Behind each hip of an arm support's wearer, this housing holds the steel race in which a strut's 20 mm ball turns. Measure from the ball's centre, x away from the belt, y along it, z up. The race is 25 mm across down to z = -5 and tapers to 21.6 mm at -8; the ball may rest on the housing below that. A 1.2 mm latch with 18.4 mm wide guide legs slides 2.2 mm toward the belt on a face at z = 4, with its spring behind it. Its ends are bent down: in front a 14 mm wide push tab, with its inner face at x = 18.2, and behind a 6 mm wide tail, with its front face at x = -15.2, which reaches down to z = -2. A cover lies at z = 5.5 on four 2.9 mm tapping screws, at x = -22 and -12.5, y = ±13. The belt's flat plate is at x = -29, with M4 screws at y = ±14, z = 18. The strut bears down with up to 60 N, and with 10 N m when forced. Expect rain and dust; the yearly need is 1,000.

A bore, a ball seat, latch rails and four screw bosses in one piece would take long to mill. At 1,000 a year I mould it in glass-filled nylon.

The mould parts at the latch's face, and the bore, ball seat, main coring, screw pilots and drains open upward from there with 0.6 to 1 degree of draft. A slide from the back forms the rear pockets and the two belt screw holes. Coring holds the block's outer walls to about 3 mm.

The cup is 32 mm across round a 25.3 mm bore, which leaves a wall of 3.3 mm. Behind, the main coring thins it to about 1.7 mm, and the chamfer for the latch's bend leaves 1.4 mm at the top edge. Under the race a spherical seat 12.5 mm wide takes the ball. Its drain leaves 83 of its 123 mm², and 60 N on that is 0.7 MPa.

A 3 mm flange, 42 mm wide, rises to z = 26 round the belt screws.

Closed below, the ball seat and the main coring would hold rain up to the latch's face, and the steel ball and race would stand in water and grit. So three drains lead straight down. One is a slot through the seat, 5 mm wide, along y = 0 from x = -2.5 to 9: the ball would close a round hole in the middle, but the slot runs out past the seat's edge. The other two are 5 mm holes at x = -23, y = ±6.5 through the coring's floor.

CAD program (CadQuery, mm):

```python
"""Hip socket."""

from math import radians, tan
import cadquery as cq

BALL_D = 20
BALL_OUT = 29
BALL_PLAY = 0.3
SOCKET_W, SOCKET_TOP, SOCKET_FRONT, SOCKET_FOOT, SOCKET_WALL, CUP_R, CUP_FOOT = 34, 4, -5, -24, 3, 16, -13
SCOOP_R, SCOOP_Z = 9, -28
FLANGE_W, FLANGE_TOP, SOCKET_SCREW_Y, SOCKET_SCREW_Z = 42, 26, 14, 18
DRAFT = 1
COVER_Z = 5.5
COVER_SCREW_X = (-22, -12.5)
COVER_SCREW_Y = 13
COVER_SCREWS = [(x, y * COVER_SCREW_Y) for x in COVER_SCREW_X for y in (-1, 1)]
RACE_D = 25
RACE_PLAY = 0.3
RACE_FOOT = -8
RACE_NOSE = 21.6
RACE_KNEE = -5
LATCH_TRAVEL = 2.2
LATCH_PLAY = 0.3
LATCH_WAIST = -10.2
LATCH_LEGS = (-23, 9.2)
THUMB_W = 14
CUP_BACK = -15.1
BEND_RELIEF = 1
DRAIN_W, SEAT_DRAIN, CORING_DRAIN = 5, (-2.5, 9), (-23, 6.5)  # the slot's two ends in x; the holes' x and y


def outline(corners, plane="XY", offset=0):
    """A closed wire of corners (x, y) or (x, y, radius), ready to extrude or revolve."""
    wire = cq.Wire.makePolygon([cq.Vector(*c[:2]) for c in corners], close=True)
    for x, y, *radius in corners:
        if radius:
            corner = min(wire.Vertices(), key=lambda v: (v.Center() - cq.Vector(x, y)).Length)
            wire = wire.fillet2D(radius[0], [corner])
    base = cq.Workplane(plane).workplane(offset=offset)
    return base.newObject([wire.moved(base.plane.location)]).toPending()


def drafted(corners, z0, z1):
    """A prism of that outline at z0 which narrows toward z1 by the mould's draft."""
    wide = outline(corners, offset=z0).val()
    narrow = wide.offset2D(-abs(z1 - z0) * tan(radians(DRAFT)), "intersection")[0]
    return cq.Workplane(obj=cq.Solid.makeLoft([wide, narrow.moved(cq.Location((0, 0, z1 - z0)))], True))


def revolved(corners):
    """That outline in x and z, turned about the z axis."""
    return outline(corners, "XZ").revolve(360, (0, 0, 0), (0, 1, 0))


def hung_cones(points, z, foot_r, top_r, height):
    """Upright cones whose tops are at z."""
    cone = cq.Solid.makeCone(foot_r, top_r, height, cq.Vector(0, 0, -height))
    return cq.Workplane("XY", origin=(0, 0, z)).pushPoints(points).eachpoint(lambda loc: cone.moved(loc), True)


def both_ways(half):
    """Corners of an outline that is symmetric about x = 0."""
    return [*half, *[(-x, *rest) for x, *rest in half[::-1]]]


def both_sides(half):
    """Corners of an outline that is symmetric about y = 0."""
    return [*half, *[(x, -y, *rest) for x, y, *rest in half[::-1]]]


def socket_scoop(radius):
    return cq.Workplane("YZ", origin=(0, 0, SCOOP_Z)).circle(radius).extrude(1.5 * BALL_OUT, both=True)


def socket_body():
    """Block and cup below the parting, solid."""
    block = drafted(both_sides([(-BALL_OUT - 2, SOCKET_W / 2), (SOCKET_FRONT, SOCKET_W / 2, 5)]), SOCKET_TOP, SOCKET_FOOT - 1)
    side = [(-BALL_OUT, SOCKET_TOP), (-BALL_OUT, SOCKET_FOOT), (-23, SOCKET_FOOT, 8), (0, -10), (0, SOCKET_TOP)]
    lean = (SOCKET_TOP - CUP_FOOT) * tan(radians(DRAFT))
    cup = revolved([(0, SOCKET_TOP), (CUP_R, SOCKET_TOP), (CUP_R - lean, CUP_FOOT, 10), (0, CUP_FOOT)])
    return (
        block
        .intersect(outline(side, "XZ").extrude(SOCKET_W, both=True))
        .cut(socket_scoop(SCOOP_R))
        .union(cup)
    )


def socket_pocket():
    """Corners of the coring, round the four screw bosses."""
    (rear, front), boss, wide = COVER_SCREW_X, LATCH_LEGS[1] + LATCH_PLAY, SOCKET_W / 2 - SOCKET_WALL
    return both_sides([(SOCKET_WALL - BALL_OUT, boss, 1), (rear + 3, boss, 2), (rear + 3, wide, 1), (front - 3, wide, 1), (front - 3, boss, 1), (-11, boss, 1), (CUP_BACK, 3.5, 5)])


def socket_bend_reliefs():
    """Chamfers on the cup's front and back edge, which clear the inner radii of the latch's bends."""
    front, back = [
        outline([(edge - out, SOCKET_TOP), (edge + out, SOCKET_TOP), (edge + out, SOCKET_TOP - 2 * BEND_RELIEF)], "XZ").extrude(THUMB_W / 2, both=True)
        for edge, out in ((CUP_R, BEND_RELIEF), (CUP_BACK, -BEND_RELIEF))
    ]
    return front.union(back).intersect(socket_body())


def socket_hollow():
    """The race's bore, the ball's seat, coring and screw pilots, all open at the top."""
    bore = (RACE_D + RACE_PLAY) / 2
    floor = [(-BALL_OUT, SOCKET_TOP), (-BALL_OUT, SOCKET_FOOT + SOCKET_WALL), (-23.8, SOCKET_FOOT + SOCKET_WALL, 5), (0, -6.5), (0, SOCKET_TOP)]
    race = [(0, SOCKET_TOP), (bore + 0.05, SOCKET_TOP), (bore - 0.05, RACE_KNEE), ((RACE_NOSE + RACE_PLAY) / 2, RACE_FOOT), (0, RACE_FOOT)]
    return (
        drafted(socket_pocket(), SOCKET_TOP, SOCKET_FOOT)
        .intersect(outline(floor, "XZ").extrude(SOCKET_W, both=True))
        .cut(socket_scoop(SCOOP_R + SOCKET_WALL))
        .union(revolved(race))
        .union(cq.Workplane("XY").sphere((BALL_D + BALL_PLAY) / 2, angle1=-90, angle2=0))
        .union(hung_cones(COVER_SCREWS, COVER_Z, 1.08, 1.2, 12))
        .union(socket_bend_reliefs())
    )


def socket_rails():
    """They carry the cover, and guide the latch between them."""
    back, guide, nose = SOCKET_WALL - BALL_OUT - 1, LATCH_LEGS[1] + LATCH_PLAY, LATCH_WAIST - LATCH_TRAVEL - 0.4
    return (
        outline(both_sides([(back, SOCKET_W / 2), (SOCKET_FRONT, SOCKET_W / 2, 5)]), offset=SOCKET_TOP)
        .extrude(COVER_Z - SOCKET_TOP)
        .cut(outline(both_sides([(back, guide), (nose, guide), (0, guide - nose)])).extrude(COVER_Z))
        .cut(outline(socket_pocket()).extrude(COVER_Z))
    )


def socket_flange():
    lean = (FLANGE_TOP - SOCKET_TOP) * tan(radians(DRAFT))
    face = SOCKET_WALL - BALL_OUT
    side = [(-BALL_OUT, SOCKET_TOP), (face, SOCKET_TOP), (face - lean * 0.6, FLANGE_TOP), (-BALL_OUT, FLANGE_TOP)]
    return (
        outline(both_ways([(FLANGE_W / 2, SOCKET_TOP), (FLANGE_W / 2 - lean, FLANGE_TOP, 5)]), "YZ", -BALL_OUT)
        .extrude(2 * SOCKET_WALL)
        .intersect(outline(side, "XZ").extrude(FLANGE_W, both=True))
    )


def socket_back_coring():
    """Pockets that thin the screw bosses from behind."""
    return (
        cq.Workplane("YZ", origin=(-BALL_OUT, 0, 0))
        .pushPoints([(-13, -9.5), (13, -9.5)])
        .rect(1, 20)
        .offset2D(1)
        .extrude(7.7, taper=DRAFT)
        .cut(outline([(-25.5, SOCKET_TOP), (-25.5, -8.5), (-20, -9), (-20, SOCKET_TOP)], "XZ").extrude(SOCKET_W, both=True))
    )


def socket_foot_coring():
    """Pockets that thin the cup's root and the front bosses from below."""
    pockets = drafted(both_sides([(-12, 3.5, 0.8), (-9, 7.5, 0.8), (-7.4, 7.5, 0.8)]), SOCKET_FOOT, RACE_FOOT - SOCKET_WALL)
    for y in (-1, 1):
        pockets = pockets.union(drafted([(x, y * across, 1.2) for x, across in ((-13.5, 11.5), (-8, 10.5), (-8.5, 14.3), (-13.5, 14.5))], SOCKET_FOOT, -8.5))
    return pockets.intersect(socket_body())


def socket_drains():
    """A slot through the ball's seat, which runs out past the seat's edge, and two holes through the coring's floor."""
    (rear, front), (x, y) = SEAT_DRAIN, CORING_DRAIN
    return (
        drafted(both_sides([(rear, DRAIN_W / 2, 2), (front, DRAIN_W / 2, 2)]), RACE_KNEE, CUP_FOOT - 1)
        .union(hung_cones([(x, -y), (x, y)], SOCKET_FOOT + 9, DRAIN_W / 2 - 0.1, DRAIN_W / 2 + 0.05, 10))
    )


screw_holes = (
    cq.Workplane("YZ", origin=(-BALL_OUT - 1, 0, SOCKET_SCREW_Z))
    .pushPoints([(-SOCKET_SCREW_Y, 0), (SOCKET_SCREW_Y, 0)])
    .circle(2.25)
    .extrude(2 * SOCKET_WALL)
)

result = (
    socket_body()
    .union(socket_flange())
    .union(socket_rails())
    .cut(socket_hollow())
    .cut(socket_back_coring())
    .cut(socket_foot_coring())
    .cut(socket_drains())
    .cut(screw_holes)
)
```
